Design the closure of a stirred glass culture vessel. Heights are from the glass's sealing plane.

- Glass: bore 90 mm, flange 112 mm; metal stays 0.4 mm off it
- O-ring 97 x 3 mm, squeezed by 20%, staying in the lid when opened
- Clamp ring: presses on a 15° cone, 112 mm across at 4.4 mm up; bore 102 mm above
- Stirrer's bearing holder: M18 x 1 inside, 11 mm deep, 22 mm outside, seated centrally underneath
- Fittings (thread; depth of seal seat; head): five Pg13.5, 11, 23 mm; four M10 x 1, 9, 13 mm; four M7 x 0.75, 7.5, 9 mm
- Two Pg13.5 hold 12 mm electrodes; one has an M4 guide rod 14 mm further out. A third carries a 38 mm cooler
- M10 fittings hold 4 mm tubes, which rise beside the cooler
- Baffles reach in to radius 35 mm at 0, 90, 180 and 270°
- 0.15 bar, 121 °C steam
- 600 a year

Thirteen ports have to share a 90 mm bore. The Pg13.5 ports lie at radius 32 mm, the M10 at 36 and the M7 at 16. At least 6 mm of metal remains between ports, and 3 mm between heads. The electrodes sit at 152 and 208°, on either side of a baffle. The nearest tubes are 44° from the cooler's port and clear its body by 4.7 mm.

The deepest seal seat sets the thickness. The lid is 12 mm thick, and 15 over the 88 mm spigot, which leaves 4 mm under the 11 mm seats. The spigot also centres the lid in the glass.

The O-ring groove is 2 mm deep. With the 0.4 mm gap the cord is pressed to 2.4 mm, a fifth less. Its seat of 98.5 mm stretches the ring by 1.5%, so it stays put.

316L stands medium and steam. The lid is turned from both sides, with the threaded boss in one piece, then the ports are milled.

The model, in CadQuery:

```python
"""Lid. Heights are from its top face, 12.4 mm above the glass's sealing plane."""

from math import cos, radians, sin, tan
import cadquery as cq

RIM_D = 112
LID_D = 100
LID_T = 12
SPIGOT_D = 88
SPIGOT_H = 3
BOSS_D = 18
BOSS_H = 10
SEAL_SEAT = 98.5
SEAL_GROOVE = (4.2, 2)
CONE_Z = -8
CONE = 15
PG = (20.4, 1.411, 8.8, 11, 12.4, 32, (0, 80, 152, 208, 280))  # Pg13.5 for 12 mm electrodes
PORT_10 = (10, 1, 7.4, 9, 4.3, 36, (44, 116, 244, 316))  # all four lie clear of the cooler's body
PORT_7 = (7, 0.75, 6.3, 7.5, 3, 16, PORT_10[-1])
ROD_D = 4
ROD_OFF = 14
ROD_THREAD = 5
HOLDER_Z = -LID_T - SPIGOT_H


def polar(r, angle):
    return (r * cos(radians(angle)), r * sin(radians(angle)))


ROD_AT = polar(PG[5] + ROD_OFF, PG[6][2])


def tap_drill(d, pitch):
    return round((d - pitch) * 20) / 20


def ports(kind):
    return [polar(kind[5], angle) for angle in kind[6]]


def turned(*points):
    """Round piece from its half section, as (radius, height)."""
    return cq.Workplane("XZ").polyline(points).close().revolve(360, (0, 0, 0), (0, 1, 0))


def holes(d, depth, *places):
    return cq.Workplane("XY").pushPoints(places).circle(d / 2).extrude(-depth)


def blind(d, pitch, depth, place):
    """Tapped blind hole, drilled three pitches deeper."""
    core, floor = (d - pitch) / 2, -depth - 3 * pitch
    hole = turned((0, 0), (d / 2, 0), (d / 2, -depth), (core, -depth), (core, floor), (0, floor - 0.6 * core))
    return hole.translate((*place, 0))


def sleeve(d, bore, length, z=0):
    return turned((bore / 2, z), (d / 2, z), (d / 2, z + length), (bore / 2, z + length))


def cone_z(r):
    return CONE_Z + (RIM_D / 2 - r) * tan(radians(CONE))


def lid_blank():
    r, boss, foot = LID_D / 2, BOSS_D / 2, HOLDER_Z - BOSS_H
    return turned((0, foot), (boss - 0.7, foot), (boss, foot + 0.7), (boss, HOLDER_Z - 2), (boss - 0.7, HOLDER_Z - 2), (boss - 0.7, HOLDER_Z),
                  (SPIGOT_D / 2 - 1, HOLDER_Z), (SPIGOT_D / 2, HOLDER_Z + 1), (SPIGOT_D / 2, -LID_T), (RIM_D / 2, -LID_T), (RIM_D / 2, CONE_Z),
                  (r, cone_z(r)), (r, -1), (r - 1, 0), (0, 0))


lid = lid_blank().cut(sleeve(SEAL_SEAT + 2 * SEAL_GROOVE[0], SEAL_SEAT, SEAL_GROOVE[1], -LID_T))
for kind in (PG, PORT_10, PORT_7):
    d, pitch, thread, floor, through = kind[:5]
    for size, depth in ((d, thread), (tap_drill(d, pitch), floor), (through, -HOLDER_Z)):
        lid = lid.cut(holes(size, depth, *ports(kind)))
lid = lid.cut(blind(ROD_D, 0.7, ROD_THREAD, ROD_AT))

result = lid
```
